This is the ring the user turns, through 80 degrees, to zoom a lens. It must take pulls and pushes from the hand without passing them to the cam inside. z runs forward from the camera flange; radii in mm.

- Rear: a fixed band with a groove of radius 30.4, z 28.15 to 29.75, and a bore of radius 29.65 out to its front edge at z 32.1. Three round-ended openings into the groove, 24 degrees wide at its full radius and 30 at the bore, are centred at 100, 220 and 340 degrees, 20 degrees before the working range.
- Drive: a cam key 6 wide at 180 degrees, z 28.4 to 31.4, top at radius 29.35. Forced at the stops, it takes 3 N m.
- Inside: a sliding barrel of radius 28.3, to be sealed against dust with 2 x 0.5 felt tape.
- Outside: a rubber grip 34.5 long, bore 59.8, wanting 1% stretch.
- Front: the next part starts at z 75.

Make 30,000 a year, for outdoor use.

Pull and push need a positive hold that still lets the ring turn. Three lugs at the rear, 1.5 mm thick, enter the band's openings and twist into its groove with 0.05 mm of play on each face. In the working range they cannot come out.

The key gets a slot 6.06 mm wide, open to the rear, so it passes torque but no axial force. At 3 N m the flank carries 104 N on 0.85 x 3 mm, or 41 MPa, which 6061-T6 aluminium takes easily.

The ring is turned from tube and anodised black, with lugs and slot milled from the rear. The bore radius of 28.5 mm clears the sliding barrel by 0.2 mm. A shallow groove near the front holds the felt, which presses on the barrel by 0.1 mm. The grip sits in a recess 60.4 mm across, between a plain band for the scale and a 0.3 mm lip, so it cannot creep off.

The model, in OpenSCAD:

```openscad
// Zoom ring.

$fn = 360;

BODY_R = 31.2;
SEAM_Z = 32.1;
GRIP_Z = 38.1;
LIP_Z = 72.6;
NOSE_Z = 74.8;
THIRDS = [0, 120, 240];
RING_SKIRT = 29.6;
RING_LUG_R = 30.3;
RING_LUG_Z = [28.2, 29.7];
RUN = 0.05;
RING_GAP_ARC = 94;
CUT_WIDTH = 4;
CAM_R = 27.15;
KEY_ANGLE = 180;
KEY_WIDTH = 6;
KEY_Z = [28.4, 31.4];
KEY_SLOT = [KEY_WIDTH + 0.06, KEY_Z[1] + 0.4];
GRIP_SEAT = [30.2, GRIP_Z, LIP_Z];
DUST_GROOVE = [28.7, 72, 74];
RING_NECK = [RING_SKIRT, SEAM_Z + 0.15];  // radius, top
eps = 0.1;
REAR_Z = RING_LUG_Z[0] - eps;  // cut back to the rear face
ZOOM_OUT = [
    [RING_NECK[0], REAR_Z],
    [RING_NECK[0], RING_NECK[1]],
    [BODY_R, RING_NECK[1]],
    [BODY_R, GRIP_SEAT[1]],
    [GRIP_SEAT[0], GRIP_SEAT[1]],
    [GRIP_SEAT[0], GRIP_SEAT[2]],
    [30.5, GRIP_SEAT[2]],
    [30.5, NOSE_Z - 0.4],
    [30.1, NOSE_Z],
];
ZOOM_IN = [
    [28.5, REAR_Z],
    [28.5, DUST_GROOVE[1]],
    [DUST_GROOVE[0], DUST_GROOVE[1]],
    [DUST_GROOVE[0], DUST_GROOVE[2]],
    [28.5, DUST_GROOVE[2]],
    [28.5, NOSE_Z],
];
BARREL_BORE = CAM_R + RUN;
LUG_ARC = 120 - RING_GAP_ARC;
LUG_ROOT = 0.5;   // how far the lugs reach into the skirt
LUG_TRIM = 0.1;   // degrees taken off the feather edge at each end

function polar(r, angle) = [r * cos(angle), r * sin(angle)];

// A slot through a tube's wall, from its rear edge to z = end.
module notch(angle, width, end) {
    rotate(angle)
        translate([BARREL_BORE, 0, end - 10])
            cube([10, width, 20], center = true);
}

// The outline of one lug, hollowed by the round ends of the gaps beside it.
module lug_outline() {
    half = LUG_ARC / 2 - LUG_TRIM;
    difference() {
        intersection() {
            circle(r = RING_LUG_R);
            polygon([[0, 0], polar(2 * BODY_R, -half), polar(2 * BODY_R, half)]);
        }
        circle(r = RING_SKIRT - LUG_ROOT);
        for (side = [-1, 1])
            rotate(side * LUG_ARC / 2)
                translate([RING_SKIRT + CUT_WIDTH / 2, 0])
                    circle(d = CUT_WIDTH, $fn = 96);
    }
}

module ring() {
    difference() {
        union() {
            rotate_extrude()
                polygon(concat(
                    ZOOM_OUT,
                    [for (i = [len(ZOOM_IN) - 1 : -1 : 0]) ZOOM_IN[i]]
                ));
            for (a = THIRDS)  // three lugs are left standing
                rotate(a)
                    translate([0, 0, REAR_Z - eps])
                        linear_extrude(RING_LUG_Z[1] - REAR_Z + eps)
                            lug_outline();
        }
        // rear face
        translate([0, 0, RING_LUG_Z[0] - 1])
            cylinder(r = BODY_R, h = 1);
        notch(KEY_ANGLE, KEY_SLOT[0], KEY_SLOT[1]);
    }
}

ring();
```
